Each underwater vehicle comes out a little different in weight and balance, and the fitter corrects it in a tank. Please design the weight for that: one pattern, stacked nine high on the stern floor.

The floor offers two bolts, M5, 44 mm apart on a line across the vehicle. The strip of floor there is 26 mm wide, half on each side of that line. Its edges are rounded at 8 mm, which leaves a flat 10 mm wide for the weights to rest on. A thruster hangs 68 mm above the floor, and the nuts on top need 8 mm of that.

A full stack should weigh at least 2 kg, in steps of about a quarter of a kilogram. The same weights must also correct a list to port or starboard, without new holes in the floor. They sit in salt water for years, next to polypropylene, and are handled with wet fingers. Nine per vehicle makes 108 a year.

Steps of a quarter kilogram and a narrow strip lead to a long, thin bar. Stainless 316 needs no paint in salt water, but it can pit in the tight gaps between stacked plates. At each service the stack is therefore taken apart, rinsed in fresh water, dried and looked over. At 220 x 24 x 6 mm one plate weighs 0.245 kg, and nine weigh 2.2 kg and stand 54 mm high, which leaves room for the nuts under the thruster.

It has five holes at the bolts' own pitch of 44 mm. Any two neighbours take the bolts, so each plate can sit in four places across the vehicle, and moving it by one hole shifts 0.245 kg by 44 mm. That corrects a list with no other part. The holes are 6 mm, loose on M5, because nine plates have to thread onto two long bolts.

Laser cutting gives outline and holes in one step. The corners are rounded at 3 mm and the plates are tumbled, for the fitter's hands.

The model, in CadQuery:

```python
"""Trim plate."""

import cadquery as cq

TRIM_PLATE = (220, 24, 6)
RAIL_PITCH = 44


def pockets(body, spots, d, z, depth):
    """Flat-bottomed round holes from the level z: upward, or downward if depth is negative."""
    tool = cq.Workplane("XY", origin=(0, 0, z)).pushPoints(spots).circle(d / 2).extrude(depth)
    return body.cut(tool)


TRIM_HOLES = [(k * RAIL_PITCH, 0) for k in range(-2, 3)]  # any two neighbours take the bolts, which sets the roll

plate = cq.Workplane("XY").box(*TRIM_PLATE, centered=(True, True, False)).edges("|Z").fillet(3)
plate = pockets(plate, TRIM_HOLES, 6, 0, TRIM_PLATE[2])

result = plate
```
